Design the small lever that locks a plug-in unit to a cabinet shelf. It sits on the end of a quarter-turn screw and turns down behind an upstand of the shelf.

Datum is the screw's axis. The upstand's top edge is 14.5 mm below it, and its rear face is 0.7 mm ahead of the lever's front face. Turned 90°, the lever must clear the upstand. The screw's end is 6 mm round with flats 4.5 apart and 2.5 long; the flats lie level in the locked position. Beyond them the end is staked to a head 7.5 across. An 11 mm spacer bears on the lever's front.

Someone tugging on the unit puts 200 N on the lever at the upstand's top edge, pushing it rearward. Dry indoor air. Yearly need: 3,000.

The flats are 2.5 mm long, so the lever is 2.5 mm plate. It is flat and needs no bend. Laser cutting gives the outline and the keyed hole together without a tool, which suits 3,000 a year. The steel is DC01, blackened.

The boss has a 6 mm radius, to back the 11 mm spacer. The arm tapers to a 4 mm radius centred 16 mm below the axis, so it reaches 20 mm and overlaps the upstand by 5.5. Turned aside, nothing hangs lower than 6 mm, well clear.

The tug bends the lever over the staked head's lower edge: 200 x 10.75 = 2,150 N·mm. The spacer's top edge answers with 2,150 / 9.25 = 232 N. Beside the keyed hole only 6.5 mm of width is left, and 232 x 7 / 6.8 gives 240 MPa. That may pass DC01's yield, so an extreme pull may leave a slight set. I accept that in a cheap part, but it wants a test.

The part in OpenSCAD (millimetres):

```openscad
// Retainer pawl. Turned down, it drops behind the cabinet's shelf.

$fn = 96;

LINK = 2.5;
KEY = [6, 4.5];
eps = 0.01;

// A lever between two round ends.
module arm(p, rp, q, rq) {
    hull() {
        translate(p) circle(rp);
        translate(q) circle(rq);
    }
}

module flats(d, across) {
    intersection() {
        circle(d = d);
        square([2 * d, across], center = true);
    }
}

difference() {
    linear_extrude(LINK) arm([0, 0], 6, [0, -16], 4);
    translate([0, 0, -eps]) linear_extrude(LINK + 2 * eps) flats(KEY[0], KEY[1]);
}
```
